- Upper half of the cowl round a rear-mounted flat-twin UAV engine. It guides cooling air and comes off for long ground runs.
- Datum: x aft from the firewall, y and z from the crankshaft.
- Plug caps reach y = 150 mm; shielded silencers reach z = 80 and y = 104. The engine rocks 2.5 degrees each way.
- Exhaust stacks, 22 mm, rise at x = 116, y = ±72, at up to 250 °C.
- Joins the lower half at z = 0 with M3 screws at x = 12, y = ±167 and x = 170, y = ±113. The front pair also passes a bar 20 mm deep and 3 mm thick, centred on z = 0.
- A clip on the firewall offers an M3 thread at x = 12, y = 0, z = 87.
- A 0.8 mm baffle at x = 98 is pushed aft by the air.
- A 124 mm spinner turns from x = 204.
- 60 a year.

Bulged sides, a boss, flanges and an inner rib in one light shell, 60 times a year, suit sintered PA12. The wall is 1.6 mm. The shell is 374 mm wide over the cylinders, and narrows to 132 mm at x = 201, just ahead of the spinner.

Nylon can't touch the stacks, so their openings are 42 mm: 10 mm clear all round at rest, and still over 5 mm when the engine rocks and moves them 4 mm sideways. Two oval vents of 30 x 32 mm beside the spinner let hot air out. With their centres at y = ±66, they would cut into the rear edge and leave a lip of only about 1 mm, which could break off into the propeller. So they stand at y = ±72, which leaves 3 mm of skin between vent and edge.

A flange, 14 mm wide and 6 mm high, stiffens the lower edge and takes the screws. Sintered pieces shrink unevenly, so the M3 holes are 4.0 mm, with 7.5 mm recesses above for head and washer. The flange is relieved for the bar.

Behind the baffle stands a rib 5 mm deep, so that the air presses the baffle onto its seat. A boss reaches down to the clip and stops the front edge from lifting.

The model, in build123d:

```python
"""Upper cowl. x runs aft, with the firewall's rear face at x = 1410; y and z are from the crankshaft."""

import math
from build123d import *

GLUE = 0.15
CLEAR = {3: 3.4, 4: 4.5, 5: 5.5, 6: 6.6}  # clearance holes, ISO 273
SIDES = (-1, 1)
SUB = Mode.SUBTRACT
POD_END = 1410
ARM_TOP = 7
ARM_THICK = 3
BRACKET_DROP = -21
STANDOFF_LONG = 27
ISOLATOR = (20, 15, 8)
ENGINE_X = POD_END + STANDOFF_LONG + ISOLATOR[1]
CYLINDER_X = 1508
CARB_SIDE = 22
BAFFLE = 0.8
BAFFLE_SEAT = 5
STACK_X = 1526
STACK_Y = 72
STACK_D = 22
STACK_GAP = 10
COWL_WALL, COWL_FLANGE = 1.6, (14, 6)
COWL_ROWS = [  # x, half width, height, depth, fullness above, fullness below
    (1413, 172, 90, 84, 0.7, 0.5),
    (1435, 183, 100, 91, 0.75, 0.5),
    (1472, 187, 104, 95, 0.8, 0.5),
    (1520, 177, 99, 91, 0.8, 0.5),
    (1565, 142, 87, 81, 0.6, 0.4),
    (1595, 98, 74, 72, 0.28, 0.2),
    (1611, 66, 65, 65, 0.1, 0.1),
]
CHIN_ROWS = [(1413, 88, 124), (1585, 46, 116)]  # x, half width, depth
COWL_VENT = (72, 44, 30, 32)  # y, z, width, height; far enough out to leave the rear edge whole
COWL_SCREWS = ((1422, 167), (1580, 113))
COWL_HOLE = 4  # wide for M3, as each sintered half shrinks in its own way
COWL_BAR = (20, 3)
COWL_BAR_HALF = 172
COWL_CLIP_Z = {-1: -119, 1: 87}
COWL_CLIP_NUT = 12


def facing(origin, z_dir, x_dir=None):
    return Location(Plane(origin, x_dir=x_dir, z_dir=z_dir))


THROTTLE_SERVO_Y = CARB_SIDE + 1 + ARM_THICK - ARM_TOP


def spline_at(xs, ys, x):
    """The natural cubic spline through xs and ys, at x."""
    n = len(xs) - 1
    h = [b - a for a, b in zip(xs, xs[1:])]
    up, rest, bend = [0] * n, [0] * n, [0] * (n + 1)
    for i in range(1, n):
        pivot = 2 * (h[i - 1] + h[i]) - h[i - 1] * up[i - 1]
        up[i] = h[i] / pivot
        rest[i] = (6 * ((ys[i + 1] - ys[i]) / h[i] - (ys[i] - ys[i - 1]) / h[i - 1]) - h[i - 1] * rest[i - 1]) / pivot
    for i in range(n - 1, 0, -1):
        bend[i] = rest[i] - up[i] * bend[i + 1]
    i = min(max(sum(v <= x for v in xs) - 1, 0), n - 1)
    a, b = (xs[i + 1] - x) / h[i], (x - xs[i]) / h[i]
    return a * ys[i] + b * ys[i + 1] + ((a**3 - a) * bend[i] + (b**3 - b) * bend[i + 1]) * h[i] ** 2 / 6


def row_at(rows, x, inset=0, sizes=3, warp=float):
    """A table's row at x; its first sizes are taken inset further in, square to the surface."""
    xs = [warp(r[0]) for r in rows]
    columns = [[r[k] for r in rows] for k in range(1, len(rows[0]))]
    row = [spline_at(xs, c, warp(x)) for c in columns]
    slopes = [(spline_at(xs, c, warp(x + 0.01)) - v) / 0.01 for c, v in zip(columns[:sizes], row)]
    return [v - inset * math.hypot(1, s) for v, s in zip(row, slopes)] + row[sizes:]


def between(pair, ends, value):
    return pair[0] + (pair[1] - pair[0]) * (value - ends[0]) / (ends[1] - ends[0])


def steps(first, last, count, power=1):
    return [first + (last - first) * (k / (count - 1)) ** power for k in range(count)]


def arch(half, high, fullness, shoulder=None, rise=0.9, base=0):
    """Poles (y, z) of half a cross-section. Fullness 0.1 is an ellipse, 1 nearly a box."""
    shoulder = half if shoulder is None else shoulder
    side = [(half, base), (shoulder, base + rise * high), (fullness * shoulder, base + (1.6 - rise / 2) * high)]
    return [(-y, z) for y, z in side] + side[::-1]


def across(x, poles):
    return Edge.make_bezier(*[Vector(x, y, z) for y, z in poles])


def closed(first, second=None, through=()):
    """One curve closed by straight lines, or two that run side by side joined at their ends."""
    if second is None:
        return Wire([first, *Wire.make_polygon([first @ 1, *through, first @ 0], close=False).edges()])
    links = [[Edge.make_line(a, b)] if (a - b).length > 1e-6 else [] for a, b in ((first @ 1, second @ 1), (second @ 0, first @ 0))]
    return Wire([first, *links[0], second, *links[1]])


def block(x, y, z):
    """A box between the pairs of limits."""
    return Solid.make_box(*(abs(b - a) for a, b in (x, y, z)), Plane((min(x), min(y), min(z))))


def rod(place, d, first, last):
    """A cylinder on the z axis of a place."""
    return Solid.make_cylinder(d / 2, last - first, Plane((0, 0, first))).moved(place)


THROTTLE_BRACKET_Y = THROTTLE_SERVO_Y + BRACKET_DROP
COWL_CLIP_Y = {-1: THROTTLE_BRACKET_Y, 1: 0}


def cowl_body(up, inset):
    sections = []
    first, last = COWL_ROWS[0][0], COWL_ROWS[-1][0]
    for x in steps(last, first, 16, 1.25)[::-1]:
        half, high, deep, above, below = row_at(COWL_ROWS, x, inset)
        poles = arch(half, up * (high if up > 0 else deep), above if up > 0 else below)
        past = 0.02 * ((x > last - 0.01) - (x < first + 0.01)) * bool(inset)
        sections.append(closed(across(x + past, poles), through=[(x + past, y, -up) for y in (half, -half)] if inset else ()))
    return Solid.make_loft(sections)


COWL_BOLTS = [(x, side * y, COWL_BAR[1] / 2 if x < ENGINE_X else 0) for x, y in COWL_SCREWS for side in SIDES]


def cowl_flange(up):
    wide, thick = COWL_FLANGE
    stations = steps(COWL_ROWS[0][0] + 0.5, 1592, 12)
    with BuildPart() as part:
        for side in SIDES:
            edges = [Edge.make_spline([Vector(x, side * row_at(COWL_ROWS, x, inset)[0]) for x in stations]) for inset in (0.7, wide)]
            extrude(Face(closed(*edges)), thick, dir=(0, 0, up))
    return part.part


def cowl_bar_room():
    return block((POD_END - 1, POD_END + COWL_BAR[0] + 0.5), (-COWL_BAR_HALF - 0.5, COWL_BAR_HALF + 0.5), (-COWL_BAR[1] / 2, COWL_BAR[1] / 2))


def cowl_section(up, x, inset):
    """The inside of a cowl half at x, in y and z."""
    half, high, deep, above, below = row_at(COWL_ROWS, x, inset)
    with BuildSketch() as sketch:
        add(Face(closed(Edge.make_bezier(*arch(half, up * (high if up > 0 else deep), above if up > 0 else below)[::-up]))))
        if up < 0:
            ends, halves, depths = zip(*CHIN_ROWS)
            add(Face(closed(Edge.make_bezier(*arch(between(halves, ends, x) - inset, 50 - between(depths, ends, x) + inset, 0.9, base=-50)))))
    return sketch.sketch


BAFFLE_X = CYLINDER_X + BAFFLE  # its rear face


def baffle_seat(up):
    """The rib that the air presses the baffle against."""
    with BuildPart() as part:
        with BuildSketch(Plane.YZ.offset(BAFFLE_X)):
            add(cowl_section(up, BAFFLE_X + COWL_WALL, 0.5))
            add(cowl_section(up, BAFFLE_X, COWL_WALL + BAFFLE_SEAT), mode=SUB)
        extrude(amount=COWL_WALL)
    return part.part


def baffle_slot(up):
    """Lets the baffle past the flanges."""
    half = row_at(COWL_ROWS, BAFFLE_X, COWL_WALL + GLUE)[0]
    return block((CYLINDER_X - 2 * GLUE, BAFFLE_X), (-half, half), (-up, up * (COWL_FLANGE[1] + 1)))


def cowl_clip(up):
    """On the firewall, with z pointing out through the cowl."""
    return facing((POD_END, COWL_CLIP_Y[up], COWL_CLIP_Z[up]), (0, 0, up), (1, 0, 0))


CLIP_BOSS = {-1: 4.4, 1: 7}


def clip_boss(up):
    """Stands on the clip; the screw's head lies in a recess."""
    place = cowl_clip(up) * Pos(COWL_CLIP_NUT, 0, 0)
    return rod(place, 11, 0, CLIP_BOSS[up] - 1.4), [rod(place, CLEAR[3], -1, 20), rod(place, 6.5, 3, 20)]


boss, screw = clip_boss(1)
with BuildPart() as part:
    add(cowl_body(1, 0))
    add(cowl_body(1, COWL_WALL), mode=SUB)
    add([cowl_flange(1), baffle_seat(1), boss])
    add([cowl_bar_room(), baffle_slot(1), *screw], mode=SUB)
    add([rod(Pos(x, y, 0), COWL_HOLE, -1, 10) for x, y, _ in COWL_BOLTS], mode=SUB)
    add([rod(Pos(x, y, 0), 7.5, COWL_FLANGE[1], 90) for x, y, _ in COWL_BOLTS], mode=SUB)
    add([rod(Pos(STACK_X, side * STACK_Y, 0), STACK_D + 2 * STACK_GAP, 50, 130) for side in SIDES], mode=SUB)
    with BuildSketch(Plane.YZ.offset(1570)):
        with Locations([(side * COWL_VENT[0], COWL_VENT[1]) for side in SIDES]):
            Ellipse(COWL_VENT[2] / 2, COWL_VENT[3] / 2)
    extrude(amount=50, mode=SUB)

result = part.part
```
